Design the link between a servo horn and the swivel that bends a robotic finger at its root. We need 100 a year.

The datum is the centre of a 4 mm ball on the horn: z runs toward the finger, y down toward the horn, and x to the right, seen from above with the finger ahead. The horn's face is at y = 3. With the finger open, its hub, 7.2 mm in diameter, lies under the link near z = 8.1, about 3.3 mm toward +x, with a low screw head on top.

The swivel's pin is at y = 14.6, z = 27.7. It is 2 mm thick, lies in the y-z plane, square to the swivel's line, and sits in a fork with a 2.7 mm slot. The swivel carries on at 44 degrees to z, and meets the finger's lever 7.5 mm further on.

The ball is part of a stud, with a 2.1 mm neck and a 1.5 mm hexagon socket in its top. It is screwed into the horn last. Seen from the link, the stud's top leans 7 degrees toward +x and 2 degrees back, away from the finger, and the link has to sit square on it. It must not come off. Stall load, push and pull: 24 N in mid-travel and, by estimate, 70 N with the finger open.

A straight bar from ball to pin would cut through the horn's hub, which reaches to z = 11.7. The link therefore runs level over the hub and then dives at 44 degrees to the swivel.

That bend lies 6.4 mm off the line of thrust from ball to lever, so 70 N bends it with 450 N mm. The section there is 4.4 x 4.4 mm, and the bending stress is about 32 MPa. Sintered PA12 bears about 48, so the bend should hold, but it has to be tested. The powder process also forms the tilted cup without supports.

The cup has a 4.1 mm seat above a 3.2 mm neck. The stud goes down through it into the horn, and the ball then overlaps the neck by 0.4 mm a side. The cup is shut in between ball and horn and can't come off while the stud is tight. Its axis leans by the 7 and 2 degrees asked for.

The tongue is 2.5 mm thick and drilled 2.05 mm, to turn on the swivel's pin.

The tongue is the weak spot. The pin lies 1.7 mm off the line of thrust, so 70 N bends the tongue there with about 120 N mm. A tongue as wide as the bar, 4.4 mm, leaves only 2.35 x 2.5 mm beside the bore. A pull stresses that to about 60 MPa, 49 from bending and 12 from the pull itself, where PA12 bears 48: too weak for a stalled pull with the finger open. The tongue is therefore 6 mm wide, from the neck to the pin, and ends beyond the pin in a half ellipse, 6 mm wide and 2.2 mm long. That leaves 3.95 x 2.5 mm and brings the stress down to about 36 MPa, 29 from bending and 7 from the pull. It should hold, but has to be tested like the bend. The end must not be cut square: the fork's slot ends 2.6 mm beyond the pin, and the link swings up to 20 degrees in it. Square corners would then reach 3.1 mm and jam, while the ellipse reaches 2.3 mm. The wider tongue has to clear the neighbouring links through the whole travel. The nearest is the fingertip's swivel, whose side runs 3.9 mm from the middle of the tongue at the pin. Swung 20 degrees, the tongue's shoulder, 3 mm out and 3 mm behind the pin, reaches 3.85 mm toward it. That is close, so the whole travel has to be tried on the first hand.

CAD program (build123d, mm):

```python
"""Short link."""

import math
from build123d import *

CUT = Mode.SUBTRACT
PIN_D = 2  # grooved pins of the linkage
PIN_PLAY = 0.05
LINK_PLAY = 0.1
LEAD_IN = 0.3
BALL_D = 4
LEVER_T = 2.5
TONGUE_R, TONGUE_W = 2.2, 6  # the tongue's reach beyond its pin, and its width
LINK_T = 3.2
LINK_W = 4.4
CUP_D, CUP_RIM, CUP_SOLE, CUP_NECK, CUP_FLARE = 6.4, 1, -2.6, 3.2, 0.6  # the ball overlaps the neck by 0.4 a side
LINK_KNEE = (-0.4, 11.8, 2.2)
SHORT_LINK = (12.6, 21, 44, 7, -2)
SIDE_LINK = (54.4, 6.5, 38, 90, 0)


def sin(degrees):
    return math.sin(math.radians(degrees))


def cos(degrees):
    return math.cos(math.radians(degrees))


def frame(origin, z_dir, x_dir=None):
    return Location(Plane(origin, x_dir=x_dir, z_dir=z_dir))


def point(place, *at):
    return (place * Pos(*at)).position if at else place.position


def way(place, *direction):
    return point(place, *direction) - place.position


def boss(at, along, d, length, mode=Mode.ADD):
    with Locations(frame(at, along)):
        Cylinder(d / 2, length, align=(Align.CENTER, Align.CENTER, Align.MIN), mode=mode)


def holes(listed):
    """Holes given as (mouth, direction, diameter, depth)."""
    for hole in listed:
        boss(*hole, mode=CUT)


def bores(listed):
    """Drilled holes for pins and pivots, each with a lead-in."""
    holes(listed)
    for mouth, along, d, _ in listed:
        with Locations(frame(mouth, along)):
            Cone(d / 2 + LEAD_IN, d / 2 - LEAD_IN, 2 * LEAD_IN, align=(Align.CENTER, Align.CENTER, Align.MIN), mode=CUT)


def webbed(*chains):
    """A sketch of circles (x, y, radius); the neighbours of a chain are joined along their tangents."""
    with BuildSketch() as sketch:
        for chain in chains:
            for x, y, r in chain:
                with Locations((x, y)):
                    Circle(r)
            for (x0, y0, r0), (x1, y1, r1) in zip(chain, chain[1:]):
                heading, spread = math.atan2(y1 - y0, x1 - x0), math.acos((r0 - r1) / math.hypot(x1 - x0, y1 - y0))
                ends = [(x0, y0, r0, -1), (x1, y1, r1, -1), (x1, y1, r1, 1), (x0, y0, r0, 1)]
                Polygon(*[(x + r * math.cos(heading + s * spread), y + r * math.sin(heading + s * spread)) for x, y, r, s in ends], align=None)
    return sketch.sketch


def across_x(sketch, x, mode=Mode.ADD, place=Location()):
    """A profile in (y, z), extruded between two x."""
    extrude(place * Plane.YZ.offset(x[0]).location * sketch, amount=x[1] - x[0], dir=way(place, 1, 0, 0), mode=mode)


def across_y(sketch, y, mode=Mode.ADD, place=Location()):
    """A profile in (x, z), extruded between two y."""
    extrude(place * Plane.XZ.offset(-y[0]).location * sketch, amount=y[1] - y[0], dir=way(place, 0, 1, 0), mode=mode)


Z = (0, 0, 1)
BACK = (0, -1, 0)
DOWN = (0, 0, -1)
BLADE = (-LEVER_T / 2, LEVER_T / 2)


def link_end(size):
    """The link's cross pin, seen from its ball: the pin lies along y, the swivel follows along z."""
    run, dive, angle = size[:3]
    return Pos(0, dive * sin(angle), run + dive * cos(angle)) * Rot(-angle, 0, 0)


def link_cup(size):
    """The cup's frame: at the ball's centre, z along the stud and away from the horn."""
    sideways, forward = size[3:]
    return frame((0, 0, 0), (sin(sideways) * cos(forward), -cos(sideways) * cos(forward), sin(forward)))


def link_bores(size):
    end, cup = link_end(size), link_cup(size)
    return [(point(end, 0, BLADE[1], 0), way(end, *BACK), PIN_D + PIN_PLAY, LEVER_T), (point(cup, 0, 0, CUP_RIM), way(cup, *DOWN), BALL_D + LINK_PLAY, CUP_RIM)]


def tongue_outline(width):
    """The tongue in (x, z), seen from its pin. It ends in a half ellipse, which swings in the fork's slot, and narrows to the link's width at the neck."""
    half, root, shoulder = TONGUE_W / 2, width / 2 - 0.1, -TONGUE_R - 0.8
    with BuildSketch() as sketch:
        Ellipse(half, TONGUE_R)
        Polygon((-root, -TONGUE_R - 3), (root, -TONGUE_R - 3), (half, shoulder), (half, 0), (-half, 0), (-half, shoulder), align=None)
    return sketch.sketch


size = SHORT_LINK
width = LINK_W
knee = LINK_KNEE
bowed = (0, 0, 0)
gusset = False

end, cup, (bow, bow_to, in_line) = link_end(size), link_cup(size), bowed
neck = point(end, 0, 0, -TONGUE_R - 0.8 - LINK_T / 2)
with BuildPart() as link:
    across_x(webbed([(0, CUP_D / 2 + 1.2, LINK_T / 2), knee, (neck.Y, neck.Z, LINK_T / 2 + 0.2)]), (-width / 2 - bow, width / 2))
    if bow:
        across_y(webbed([(x, z, width / 2 - 0.05) for x, z in ((-0.6 * bow, 4.4), (-bow, 7), (-bow, bow_to), (0, neck.Z - in_line), (0, neck.Z + 2))]), (-5, 30), Mode.INTERSECT)
    across_y(tongue_outline(width), BLADE, place=end)
    eye = webbed([(0, 0, CUP_D / 2 - 0.4), (-0.8 * bow, CUP_D, min(width, LINK_T) / 2 - 0.1)])
    (across_x if size == SIDE_LINK else across_y)(eye, BLADE)
    if gusset:  # backs a cup that leans forward
        wall = point(Rot(-size[4], 0, 0), 0, 0.5, CUP_D / 2 - 0.6)
        across_x(webbed([(wall.Y, wall.Z, 1.4), (0, CUP_D + 2, LINK_T / 2)]), (0.3 - width / 2, width / 2 - 0.3))
    boss(point(cup, 0, 0, CUP_RIM), way(cup, *DOWN), CUP_D, CUP_RIM - CUP_SOLE - CUP_FLARE)
    with Locations(cup * Pos(0, 0, CUP_SOLE + CUP_FLARE / 2)):
        Cone(CUP_D / 2 - CUP_FLARE, CUP_D / 2, CUP_FLARE)
    holes([(point(cup, 0, 0, CUP_RIM), way(cup, *Z), CUP_D - 0.6, 2), ((0, 0, 0), way(cup, *DOWN), CUP_NECK, 4)])
    with Locations(cup * Pos(0, 0, CUP_SOLE + CUP_FLARE / 2)):
        Cone(CUP_NECK / 2 + CUP_FLARE, CUP_NECK / 2, CUP_FLARE, mode=CUT)
    bores(link_bores(size))
    with Locations(cup):
        Sphere((BALL_D + LINK_PLAY) / 2, arc_size2=0, mode=CUT, align=(Align.CENTER, Align.CENTER, Align.MAX))

result = link.part
```
